The roller motor of a robot vacuum turns at 9,200 rpm and drives a 40-tooth idler without flanges, 25.86 mm away, 2.5 times slower through a round-tooth belt of 2 mm pitch, 55 teeth and 6 mm width. Measured from the motor's face, the belt runs from 7.6 to 13.6 mm, the 2.3 mm shaft ends at 14.0 mm and is knurled to 2.34 mm from 8.6 to 12.6 mm, a cover lies at 14.5 mm, and two screw heads 5 mm across, 8 mm to either side of the shaft, reach 4.1 mm. A jammed roller asks for 0.04 N m here; the drive is closed and must be quiet, and the yearly need is 100,000.

A ratio of 2.5 to a 40-tooth idler means 16 teeth, which makes the pulley 9.7 mm across. The belt wraps 146 degrees of it, so six teeth share a jam's pull of 0.04 / 0.0051 = 8 N.

Moulded acetal gives smooth teeth that run quietly, and it is tough enough to be pressed on a knurl. The bore is 2.26 mm, and the knurl lies under the toothed part, where nearly 3 mm of wall surround it.

The teeth run from 7.4 to 14.0 mm, a little wider than the belt. One flange, 12.5 mm across and 1 mm thick, keeps the belt from wandering toward the motor. With none on the other side, the belt could wander 0.9 mm and rub on the fixed cover at 4.9 m/s, which is noisy and wears its edge. A second flange here would make the mould harder, so the idler's designer is asked for one on the cover's side, 27.2 mm across and from 13.8 to 14.1 mm. The idler's rim is to end at 14.1 mm too, and only its 6 mm hub at 14.3 mm, so that the hub and not the flange touches the cover when the belt pushes the idler 0.2 mm along its pin; even then the belt stays 0.5 mm from the cover. This pulley is pressed on first, and the belt goes in after it, together with the idler. The pulley's own flange clears the screw heads by 2.3 mm. A 6 mm hub passes between them down to 3.5 mm and lengthens the bore, which helps the pulley sit straight.

The model, in FreeCAD:

```python
"""Motor pulley."""

import math
import FreeCAD as App
import Part
from FreeCAD import Vector

CASE_H = 14.5
GEAR_END = 0.2
BELT_PITCH = 2
PULLEY_TEETH = (16, 40)
BELT_SPAN = 25.86
BELT_Z = 7.6
BIG_MOTOR_SHAFT = 2.3


def polar(radius, angle):
    return radius * math.cos(math.radians(angle)), radius * math.sin(math.radians(angle))


def plate(diameter, start, end):
    return Part.makeCylinder(diameter / 2, end - start, Vector(0, 0, start))


def pulley_teeth(count, turn, start, end):
    """Grooves for the round-tooth belt of 2 mm pitch."""
    r = count * BELT_PITCH / 2 / math.pi - 0.254
    points = [(r + 0.2, 0.8), (r - 0.5, 0.56), (r - 0.78, 0.25), (r - 0.78, -0.25), (r - 0.5, -0.56), (r + 0.2, -0.8)]
    profile = Part.makePolygon([Vector(x, y, start) for x, y in points + points[:1]])
    groove = Part.Face(profile).extrude(Vector(0, 0, end - start))
    grooves = [groove.rotated(Vector(0, 0, 0), Vector(0, 0, 1), i * 360 / count) for i in range(count)]
    teeth = plate(2 * r, start, end).cut(grooves)
    return teeth.rotated(Vector(0, 0, 0), Vector(0, 0, 1), turn)


def belt_point(s, height):
    """The point s along the belt from the top of the idler, outside its pitch line by height."""
    big, small = (count * BELT_PITCH / 2 / math.pi for count in PULLEY_TEETH[::-1])
    lean = math.asin((big - small) / BELT_SPAN)
    run, wrap = BELT_SPAN * math.cos(lean), small * (math.pi - 2 * lean)
    if s < run:
        return (big + height) * math.sin(lean) + s * math.cos(lean), (big + height) * math.cos(lean) - s * math.sin(lean)
    if s < run + wrap:
        x, y = polar(small + height, math.degrees(math.pi / 2 - lean - (s - run) / small))
        return BELT_SPAN + x, y
    if s < 2 * run + wrap:
        x, y = belt_point(2 * run + wrap - s - 1e-9, height)
        return x, -y
    return polar(big + height, math.degrees(lean - math.pi / 2 - (s - 2 * run - wrap) / big))


def belt_phase(tooth, centre):
    x, y = belt_point((tooth + 0.5) * BELT_PITCH, 0)
    return math.degrees(math.atan2(y, x - centre))


pulley = pulley_teeth(PULLEY_TEETH[0], belt_phase(15, BELT_SPAN), BELT_Z - GEAR_END, CASE_H - 0.5)
pulley = pulley.fuse(plate(12.5, BELT_Z - GEAR_END - 1, BELT_Z - GEAR_END))
pulley = pulley.fuse(plate(6, 3.5, BELT_Z - 1))
pulley = pulley.cut(plate(BIG_MOTOR_SHAFT - 0.04, 0, CASE_H))

result = pulley.removeSplitter()
Part.show(result)
```
